Six cables drop through the top of a steel sleeve with a 60 mm bore, in the base of a hanging robot, and below that point they twist by up to 180° each way. Something must hold them there, each in its lane, and keep dirt out of the sleeve. Measured from the sleeve's axis, the cables lie at (−9, −14) with 16 mm diameter, (8, −17) with 12, (−17, 8) and (8, 14) with 11, and (−4, 21) and (21, 0) with 6. They arrive with their plugs on, up to 32 mm across, and must come out again for replacement. Volume: 40 a year.

No plug fits through a hole made for its cable, so the cables have to enter from the side. I use a soft disc of NBR in which a 0.5 mm slit leads from each hole straight out to the rim. The disc is opened, laid round the cables one by one and pushed into the sleeve.

At 61.6 mm across it is 1.6 mm larger than the bore. That squeeze holds it in place, closes the slits and grips the sheaths, so the holes can have the cables' own diameters. No screw or clamp is needed.

The thickness is 8 mm. At least 3 mm of rubber stays between neighbouring holes and 6 mm or more outside each of them. A flat shape like this is cut from sheet by water jet, which needs no mould at 40 a year and doesn't char the rubber as a laser would, and a change of cable is a change of drawing.

The part in CadQuery (millimetres):

```python
"""Harness grommet."""

import math
import cadquery as cq

SLEEVE_BORE = 60
HARNESS = {"power trunk": (16, -9, 14), "signal trunk": (12, 8, 17), "J1 power": (11, -17, -8), "J2 power": (11, 8, -14), "J1 signal": (6, -4, -21), "J2 signal": (6, 21, 0)}  # diameter, x, and y with its sign reversed
GROMMET_SQUEEZE = 0.8
GROMMET_THICKNESS = 8
GROMMET_SLIT = 0.5


def slit_hole(d, x, y, angle):
    """A grommet's hole (diameter, x, y, the angle of the slit that leads out of it)."""
    slit = (
        cq.Workplane("XY")
        .box(30, GROMMET_SLIT, GROMMET_THICKNESS, centered=(False, True, False))
        .rotate((0, 0, 0), (0, 0, 1), angle)
        .translate((x, y, 0))
    )
    return cq.Workplane("XY").moveTo(x, y).circle(d / 2).extrude(GROMMET_THICKNESS).union(slit)


result = cq.Workplane("XY").circle(SLEEVE_BORE / 2 + GROMMET_SQUEEZE).extrude(GROMMET_THICKNESS)
for d, x, z in HARNESS.values():
    result = result.cut(slit_hole(d, x, -z, math.degrees(math.atan2(-z, x))))
```
